The battery of a camera drone rides on this part, which closes the body from above. Dimensions are in mm from the hub's centre, nose toward -x.

- It rests on eight standoffs, 5 diameter and tapped M3, at (±31, ±18), (-92, ±16.5) and (97, ±15.25).
- Two camera plates enter from below with tabs 6.5 x 2 at (-83, ±11.5); they must not rattle.
- An XT90 panel connector sits at x = 85. Its body is 10.4 x 21, long side across the frame, with 2.8 chamfers on the two corners at the +y end. Its M2.5 screws are at y = ±15.
- A flexible tail mount fills the space behind x = 93.3 for 11 on each side of the centre line. Its sleeves around the rear standoffs must be kept from rising.
- The 1.2 kg battery is tied down with 20 wide straps and presses with 83 N at full throttle.
- Parting the connector pulls upward with 80 N.
- 2,000 are needed a year.

Two bending cases check the thickness. With the whole battery load 19 mm into the 66 mm rear span, where 14.4 mm of width remains beside a window, a 2 mm plate sees (83 x 19 x 47/66) / (14.4 x 2²/6) = 117 MPa. Pulling the connector gives about 105 MPa, on the 11.3 mm left beside its opening and screw holes. Quasi-isotropic T700 sheet bears 550 MPa, and routing cuts the whole outline without a dedicated tool.

The edges step in to form waists that keep the straps from sliding. The centre one fits a 20 mm strap; the rear one runs from x = 46.5 to 68.5, which leaves 20.8 mm of straight edge between its rounded corners. Ending it at x = 65 would leave only about 17 mm. That is 3 mm too short: the strap would ride up the sloping ends instead of lying flat.

The connector's opening follows its chamfered outline with 0.3 mm of play, so the connector fits one way round. At the rear, two round ears of 3.75 mm radius reach over the standoffs and hold down the tail mount's sleeves. The plate ends at x = 93 between them. The camera tabs have 0.05 mm of play.

CAD program (build123d, mm):

```python
"""Top plate. Closes the body and carries the battery; the straps lie in its waists."""

import math
from build123d import *

TOP_T = 2
CAMERA_T = 2
CORNER_R = 0.8
NOTCH_R = 1.5
WINDOW_R = 1.1
PLAY = 0.3  # between a routed edge and what it fits
M2_5_CLEAR = 2.7
M3_CLEAR = 3.2
FRONT_X, FRONT_Y = -92, 16.5
CENTRE_X, CENTRE_Y = 31, 18
REAR_X, REAR_Y = 97, 15.25
TOP_EDGE = [(-91.5, 2.5), (-96, 7.5), (-96, 18), (-94, 20), (-89.5, 20), (-85, 15.5), (-57, 15.5), (-51, 21.5), (-21.5, 21.5), (-19.5, 20), (3, 20), (5, 21.5),
            (32, 21.5), (36.5, 17), (43.5, 17), (46.5, 14), (68.5, 14), (73.5, 19)]
EAR_R = 3.75
TOP_END_X = 93
WINDOW_W = 8.5
WINDOW_PAIRS_X, WINDOW_PAIR_Y, WINDOW_L = (-29.5, 22.5), 7.2, 14
WINDOW_SINGLES = [(-2.5, 15), (60.5, 16.5)]
CHEVRON = [(36, 0), (42, 6.8), (50.5, 6.8), (53, 4.8), (50, 2), (44, 2), (42, 0)]
GILL = [(-79, 5.3), (-76.5, 6.5), (-74.5, 4.6), (-60.5, 4.6), (-57.5, 2), (-75.5, 2)]
TAB_L = 6.5
TAB_PLAY = 0.05  # the slots are finished to the gauged sheet
TOP_TAB_X = 9
TAB_RELIEF_R = 1
CAMERA_W = 19  # standard micro camera
INSERT_FLANGE_T = 1
CAMERA_Y = CAMERA_W / 2 + INSERT_FLANGE_T
PLUG_X = 85
PLUG_BODY = (10.4, 21)
PLUG_KEY = 2.8
PLUG_SCREW_Y = 15  # leaves room for a socket on the nut, beside the plug's body


def pair(x, y):
    return [(x, y), (x, -y)]


def four(x, y):
    return [(x, y), (-x, y), (-x, -y), (x, -y)]


def both_sides(side):
    return side + [(x, -y) for x, y in side[::-1] if y]


def other_side(points):
    return [(x, -y) for x, y in points]


CENTRE_POSTS = four(CENTRE_X, CENTRE_Y)
END_POSTS = pair(FRONT_X, FRONT_Y) + pair(REAR_X, REAR_Y)
POSTS = CENTRE_POSTS + END_POSTS
PLUG_SCREWS = pair(PLUG_X, PLUG_SCREW_Y)


def rounded(points, outer_r, inner_r):
    """A polygon whose outward corners have one radius and whose inward corners have another."""
    corners = list(zip(points[-1:] + points[:-1], points, points[1:] + points[:1]))
    if sum(a[0] * b[1] - b[0] * a[1] for a, b, _ in corners) < 0:
        return rounded(points[::-1], outer_r, inner_r)
    with BuildSketch() as sketch:
        Polygon(*points, align=None)
        for radius, way in ((outer_r, 1), (inner_r, -1)):
            at = [b for a, b, c in corners if way * ((b[0] - a[0]) * (c[1] - b[1]) - (b[1] - a[1]) * (c[0] - b[0])) > 1e-6]
            if radius and at:
                fillet([v for v in sketch.vertices() if any(math.dist((v.X, v.Y), p) < 1e-4 for p in at)], radius)
    return sketch.sketch


def outline(points):
    return rounded(points, CORNER_R, NOTCH_R)


def window(points):
    return rounded(points, WINDOW_R, CORNER_R)


def pointed_window(length, width):
    return window(both_sides([(-length / 2, 0), (width / 2 - length / 2, width / 2), (length / 2 - width / 2, width / 2), (length / 2, 0)]))


def tab_slots(x):
    """The two slots that fit the camera plates' tabs, relieved at their corners so that the tabs bear on flat ends."""
    length, width = TAB_L + TAB_PLAY, CAMERA_T + TAB_PLAY
    with BuildSketch() as sketch:
        with Locations(*pair(FRONT_X + x, CAMERA_Y + CAMERA_T / 2)):
            Rectangle(length, width)
            with GridLocations(length - 2 * TAB_RELIEF_R, width, 2, 2):
                Circle(TAB_RELIEF_R)
    return sketch.sketch


def keyed(width, length, key, radius):
    """The XT outline: square at one end, chamfered at the other."""
    x, y = width / 2, length / 2
    return rounded([(x, -y), (x, y - key), (x - key, y), (key - x, y), (-x, y - key), (-x, -y)], radius, 0)


ear = [(REAR_X + EAR_R, REAR_Y + EAR_R), (REAR_X + EAR_R, REAR_Y - EAR_R), (TOP_END_X, REAR_Y - EAR_R)]
with BuildPart() as plate:
    with BuildSketch():
        add(outline(both_sides(TOP_EDGE + ear)))
        split(bisect_by=Plane.YZ.offset(REAR_X), keep=Keep.BOTTOM)
        with Locations(*pair(REAR_X, REAR_Y)):
            Circle(EAR_R)
        paired = pointed_window(WINDOW_L, WINDOW_W)
        with Locations(*[at for x in WINDOW_PAIRS_X for at in pair(x, WINDOW_PAIR_Y)]):
            add(paired, mode=Mode.SUBTRACT)
        for x, length in WINDOW_SINGLES:
            add(Pos(x, 0) * pointed_window(length, WINDOW_W), mode=Mode.SUBTRACT)
        for points in (both_sides(CHEVRON), GILL, other_side(GILL)):
            add(window(points), mode=Mode.SUBTRACT)
        add(tab_slots(TOP_TAB_X), mode=Mode.SUBTRACT)
        add(Pos(PLUG_X, 0) * keyed(PLUG_BODY[0] + PLAY, PLUG_BODY[1] + PLAY, PLUG_KEY, WINDOW_R), mode=Mode.SUBTRACT)  # XT90 body
    extrude(amount=TOP_T)
    with Locations(*POSTS):
        Hole(M3_CLEAR / 2)
    with Locations(*PLUG_SCREWS):
        Hole(M2_5_CLEAR / 2)

result = plate.part
```
